The left front leg of a camera drone folds forward on this joint, and 500 are needed a year. Take the M3 hinge bolt's centre as datum. The fork's slot is 4 mm wide, its roof is 4.5 mm above the bolt, and it ends 11.5 mm behind it. An M3 lock screw crosses the fork 8 mm behind the bolt. The frame plate lies 11 mm above, with screw heads 5.7 mm across and 1.65 mm high under it at 1.9 mm outboard, 16.6 mm behind, and at 10.8 mm inboard, 26.4 mm behind. The leg is an 8 mm round sleeve that leans 32° outward; its axis passes 4 mm inboard and 17.5 mm behind. On landing 45 N pushes up at the foot, 67.5 mm outboard and 114.5 mm down. Folded, the leg must stop near 85°.

Because the leg stands behind the bolt, landing turns the joint upward. The socket's flat top therefore meets the frame plate, and the lock screw is spared. That top lies between the two screw heads and clears both.

The foot also stands far outboard, which twists the neck between eye and socket: 45 × 72 = 3.2 N m, measured from the near edge of the socket's top. On the 10 x 3.95 mm neck this is about 80 MPa in shear, and a hard landing can exceed it, so the alloy is 7075-T6.

The eye is 3.95 mm thick for a close fit in the slot. It has a 3.1 mm bolt hole and an M3 thread for the lock screw. A corner 5 mm ahead of the bolt and 6 mm below it swings up against the slot's roof at 85° and stops the fold.

The socket is 11 mm wide, with an 8.1 mm bore 14.5 mm deep for bonding the sleeve. The part is milled in three set-ups, and the slanted bore is drilled in a jig.

The part in build123d (millimetres):

```python
"""Left knuckle. The eye turns in the fork and takes the lock screw; the socket stands behind it, so the craft's weight presses its top against the lower plate."""

import math
from build123d import *

ARM_Z = 145                         # arm centres above the floor
LOWER_T = 1.5
DRILL_POINT = 118
ARM_H = 30
LOWER_TOP = ARM_Z - ARM_H / 2
LOWER_Z = LOWER_TOP - LOWER_T
HINGE_DROP = 11
HINGE_Z = LOWER_Z - HINGE_DROP
EYE_W, EYE_R, EYE_HOLE = 3.95, 4, 3.1
EYE_TOE, EYE_HEEL = 5, 6            # this corner stops the folded leg under the propeller
LOCK_BACK = 8
SPLAY = 32
LEG_IN, LEG_BACK = 4, 17.5          # the leg's axis from the hinge's centre
SOCKET_W, SOCKET_MOUTH, SOCKET_BORE = 11, 8.5, 8.1
SLEEVE_L = 60
SLEEVE_GRIP = 25
LEG_ROD_L = 105
FOOT_D = 6
FOOT_FLOOR = 1
LEG_REACH = (HINGE_Z - FOOT_D / 2) / math.cos(math.radians(SPLAY))          # hinge level to the foot's centre
SLEEVE_TOP = FOOT_FLOOR - SLEEVE_GRIP + SLEEVE_L                            # from the foot's centre, without the rod
SOCKET_DEPTH = SOCKET_MOUTH + SLEEVE_TOP + LEG_ROD_L - LEG_REACH


def sin(angle):
    return math.sin(math.radians(angle))


def cos(angle):
    return math.cos(math.radians(angle))


def point_length(d):
    return d / 2 / math.tan(math.radians(DRILL_POINT / 2))


def turned(profile):
    """A solid of revolution about z through (radius, z) corners."""
    with BuildPart() as part:
        with BuildSketch(Plane.XZ):
            Polygon(*profile, align=None)
        revolve(axis=Axis.Z)
    return part.part


def drilled(d, depth):
    """The room of a blind hole that goes down from z = 0."""
    return turned([(0, 0), (d / 2, 0), (d / 2, -depth), (0, -depth - point_length(d))])


def on_leg(along, across=0.0):
    """Front view of a point near the left leg's axis, from the hinge's centre."""
    return (-LEG_IN + along * sin(SPLAY) + across * cos(SPLAY), -along * cos(SPLAY) + across * sin(SPLAY))


def socket_corners():
    half = SOCKET_W / 2
    top = [on_leg((across * sin(SPLAY) - HINGE_DROP) / cos(SPLAY), across) for across in (half, -half)]
    return [on_leg(SOCKET_MOUTH, -half), on_leg(SOCKET_MOUTH, half), (EYE_W / 2 + 0.6, EYE_R), *top]


front = LEG_BACK - SOCKET_W / 2
mouth = on_leg(SOCKET_MOUTH)
with BuildPart() as part:
    with BuildSketch(Plane.XZ.offset(-front)):
        Polygon(*socket_corners(), align=None)
    extrude(amount=-SOCKET_W)
    with BuildSketch(Plane.YZ):
        with BuildLine():
            Polyline((-EYE_R, 0), (-EYE_TOE, -EYE_HEEL), (front, -EYE_HEEL), (front, EYE_R), (0, EYE_R))
            CenterArc((0, 0), EYE_R, 90, 90)
        make_face()
        Circle(EYE_HOLE / 2, mode=Mode.SUBTRACT)
        with Locations((LOCK_BACK, 0)):
            Circle(3 / 2, mode=Mode.SUBTRACT)       # M3
    extrude(amount=EYE_W / 2, both=True)
    with Locations(Plane(origin=(mouth[0], LEG_BACK, mouth[1]), z_dir=(sin(SPLAY), 0, -cos(SPLAY)))):
        add(drilled(SOCKET_BORE, SOCKET_DEPTH), mode=Mode.SUBTRACT)

result = part.part
```
